A walking, swimming microrobot is driven by a band of living muscle. This part is its body and return spring: the muscle curls it, and it must open again unaided.

- Positions run along the body from one tip. The muscle is cast on this part's hollow side as a liquid gel. Its belly lies from 1.5 to 12 mm, 3.1 mm wide and about 0.4 mm thick, at 3 kPa.
- The muscle pulls in its outer 0.1 mm, with 0.2 mN usually and 1.2 mN at most. The bond must not peel.
- The body closes around a 3.3 mm bead, which takes 66° of added bend in all.
- At most 18 mm long uncurled; stands on a flat floor, in culture medium at 37 °C.
- Two pins through the ends hold it open while the tissue grows.
- It cannot be reshaped after it is made. 50 a year.

With 1.2 mN at most, stiffness decides the material. I take a PEGDA and GelMA hydrogel of 10 kPa and make the bed 0.8 mm thick at its flanks. Bonded to the muscle, it closes on the bead at about 0.5 mN.

It is moulded and cured by light in its resting arch, since it can't be curled later. The strip is 15 mm long and 3.5 mm wide, which leaves 0.2 mm beside the belly on each side.

Against peeling, four grooves run lengthwise in the hollow face, 0.3 wide, 0.5 deep and 12 mm long. Their walls add 4 mm to a bond line of 3.1 mm. At a pitch of 0.8 mm, the ribs between them are 0.5 mm thick, so they fill and strip.

The grooves stop 1.5 mm short of each tip, which leaves plain gel for the pins. The body swells to 1.5 mm in the short limb and at the long foot. Its section is symmetric across the width, so it stands level on both feet.

CAD program (CadQuery, mm):

```python
"""Scaffold."""

import math
import cadquery as cq

LENGTH, WIDTH = 15, 3.5  # uncurled; the length runs along the edges of the scaffold's back
BED, CAMBER = 0.8, 0.05  # the scaffold under the muscle: its thickness at the flanks, and the rise of its back between them
BACK_R, FACE_R, TIP_R = 0.25, 0.17, 0.15  # edges of the back, of the seeding face and of the blunt ends
GROOVE_W, GROOVE_D, GROOVE_L = 0.3, 0.5, 12
GROOVES, GROOVE_PITCH = 4, 0.8  # the ribs between them are 0.5 thick, so that they fill and strip
GROOVE_FROM, GROOVE_TO = (LENGTH - GROOVE_L) / 2, (LENGTH + GROOVE_L) / 2
STEP = 0.25  # between two sections of a loft
ARCH = [
    (72, 0.9, 0.1, 0.4),
    (71, BED, 0.7, 0.4),
    (49, BED, 0.55, 0.4),
    (17, BED, 0.2, 0.4),
    (-11, BED, CAMBER, 0.4),
    (-28, BED, CAMBER, 0.4),
    (-38, BED, CAMBER, 0.4),
    (-47, BED, CAMBER, 0.4),
    (-50, BED, 0.1, 0.55),
    (-51, 1.25, 0.25, 0.55),
    (-56, 1.3, 0.2, 0.55),
]


def arch(s):
    """The row of ARCH at s along the back, on a smooth curve through the rows."""
    last = len(ARCH) - 1
    k = min(int(s / LENGTH * last), last - 1)
    t = s / LENGTH * last - k
    near = (ARCH[min(max(k + i, 0), last)] for i in (-1, 0, 1, 2))
    return [b + t * (c - a + t * (2 * a - 5 * b + 4 * c - d + t * (3 * (b - c) + d - a))) / 2 for a, b, c, d in zip(*near)]


def station(s):
    """The strip's section plane at s: origin between the edges of the back, x across, y out of the back."""
    headings = [math.radians(arch(s * (k + 0.5) / 200)[0]) for k in range(200)]
    at = cq.Vector(sum(map(math.cos, headings)), 0, sum(map(math.sin, headings))) * (s / 200)
    heading = math.radians(arch(s)[0])
    return cq.Plane(origin=at, xDir=(0, 1, 0), normal=(math.cos(heading), 0, math.sin(heading)))


def stations(start, end):
    return [start + k * STEP for k in range(round((end - start) / STEP) + 1)]


def scaffold_section(s):
    """A flat seeding face, two flanks and the cambered back."""
    flank, rise = arch(s)[1:3]
    outline = (
        cq.Workplane("XY")
        .moveTo(-WIDTH / 2, 0)
        .lineTo(-WIDTH / 2, -flank)
        .lineTo(WIDTH / 2, -flank)
        .lineTo(WIDTH / 2, 0)
        .threePointArc((0, rise), (-WIDTH / 2, 0))
        .close()
    )
    for edge, radius in (("<Y", FACE_R), (">Y", BACK_R)):
        outline = cq.Workplane(obj=outline.val().fillet2D(radius, outline.vertices(edge).vals()))
    return outline.val().moved(cq.Location(station(s)))


def tongues(s, proud=0):
    """The sections of the grooves at s, which stand proud of the seeding face."""
    face = arch(s)[1]
    top, bottom = face - GROOVE_D, face + proud
    return (
        cq.Workplane(station(s))
        .center(0, -(top + bottom) / 2)
        .rarray(GROOVE_PITCH, 1, GROOVES, 1)
        .rect(GROOVE_W, bottom - top)
        .vals()
    )


def strip():
    """The scaffold's outside, without grooves."""
    body = cq.Workplane(obj=cq.Solid.makeLoft([scaffold_section(s) for s in stations(0, LENGTH)]))
    for end in ("<X", ">X"):
        body = body.faces("%PLANE").faces(end).edges().fillet(TIP_R)
    return body


def groove_sections():
    return zip(*(tongues(s, 0.2) for s in stations(GROOVE_FROM, GROOVE_TO)))


scaffold = strip()
for groove in groove_sections():
    scaffold = scaffold.cut(cq.Workplane(obj=cq.Solid.makeLoft(list(groove))))

result = scaffold
```
